A drawer needs an end stop that a service engineer can release with a finger, and a flag for its position sensors. Datum: tray's top face and centre line; y runs rearward from the back of the front wall, drawer shut.

- The drawer must stop after 170 mm, against a motor push of 14 N.
- The wall's opening is 144 mm wide up to 4.5 mm above the tray, and 136 mm wide above that.
- The tray is 142 mm wide. It offers M3 threads at x -59, y 204.5 and 216.5, and an opening beside them from x -54 inward.
- Released by pressing down with less than 15 N, without tools, and returning by itself.
- The flag must break light beams at x -42.5 over y 200.5 to 220.5. The sensor forks have a 3.1 mm slot, and their tops lie 12.3 mm below the tray's top.

Yearly need: 1,500.

Stop, spring and flag can be one strip: 0.8 mm 301 spring steel, laser-cut and folded with 3.2 mm inside radii, four times the thickness.

From the screwed root a leaf rises forward at 10°. Its shoulder, at y 170, reaches out to x -71. There it stands 5 mm above the tray, so it meets the wall beside the narrower upper opening. Forward of the shoulder the leaf is only 9 mm wide, ends at x -66, and passes through.

The tip is 76 mm from the root and 13.4 mm up. About 9 N lays it on the tray. The shoulder then drops 2.2 mm; it needs 1.3 to pass below the step. Root stress is 9.3 x 76 / (14 x 0.8² / 6) = 473 MPa, moderate for hard spring strip.

The flag folds down through the tray's opening, 16.5 mm below its top, and so reaches 4 mm into the forks.

The model, in CadQuery:

```python
"""Release tab. A leaf whose shoulder stops the open drawer until its tip is pressed down; its root carries the flag for the light barriers.

Here y = 0 lies 70.5 mm behind the back of the front wall, drawer shut; z = 0 is the tray's top face."""

import math
import cadquery as cq

SHEET = 1.5
CLEARANCE = {2: 2.4, 2.9: 3.4, 3: 3.4, 4: 4.5}
AXIS_Y = 60
DECK_Z = 140
WALL_Y = -12
TRAVEL = 170
GUIDE_H = 10
TRAY_W = 142
TRAY_T = 8
TRAY_Z = DECK_Z + GUIDE_H + TRAY_T
FLAG_X, FLAG_YS, FLAG_CLEAR = -42.5, (190, 210), 1.5
LEAF_T, LEAF_ROOT, LEAF_TIP, LEAF_X, LEAF_W, LEAF_RISE = 0.8, 188, 112, -57, 9, 10

edge, leg, rise = -TRAY_W / 2, FLAG_X + LEAF_T / 2, math.radians(LEAF_RISE)
root, tip, (near, far) = LEAF_ROOT - AXIS_Y, LEAF_TIP - AXIS_Y, (y - AXIS_Y for y in FLAG_YS)
shoulder, bottom = WALL_Y + SHEET + TRAVEL - AXIS_Y, DECK_Z + FLAG_CLEAR - TRAY_Z
inner, outer = 4 * LEAF_T, 5 * LEAF_T  # bend radii


def leaf(y, side):
    """Bent strip that rises from the root to y and runs from side to LEAF_X."""
    z = (root - y) * math.tan(rise)
    crease = root + LEAF_T * math.tan(rise / 2)
    middle = (side + LEAF_X) / 2
    return (
        cq.Workplane("YZ", origin=(side, 0, 0))
        .polyline([
            (y, z),
            (root, 0),
            (far, 0),
            (far, LEAF_T),
            (crease, LEAF_T),
            (y + LEAF_T * math.sin(rise), z + LEAF_T * math.cos(rise)),
        ])
        .close()
        .extrude(LEAF_X - side)
        .edges(cq.selectors.NearestToPointSelector((middle, root, 0)))
        .fillet(outer)
        .edges(cq.selectors.NearestToPointSelector((middle, crease, LEAF_T)))
        .fillet(inner)
    )


flag = (
    cq.Workplane("XZ", origin=(0, far, 0))
    .polyline([
        (edge, 0),
        (edge, LEAF_T),
        (leg, LEAF_T),
        (leg, bottom),
        (leg - LEAF_T, bottom),
        (leg - LEAF_T, 0),
    ])
    .close()
    .extrude(far - near)
    .edges(cq.selectors.NearestToPointSelector((leg, (near + far) / 2, LEAF_T)))
    .fillet(outer)
    .edges(cq.selectors.NearestToPointSelector((leg - LEAF_T, (near + far) / 2, 0)))
    .fillet(inner)
)

tab = leaf(tip, LEAF_X - LEAF_W).union(leaf(shoulder, edge)).union(flag)
tab = (
    tab.copyWorkplane(cq.Workplane("XY", origin=(0, 0, LEAF_T)))
    .pushPoints([(LEAF_X - 2, y) for y in (near + 4, far - 4)])
    .hole(CLEARANCE[3], 2 * LEAF_T)
)

result = tab
```
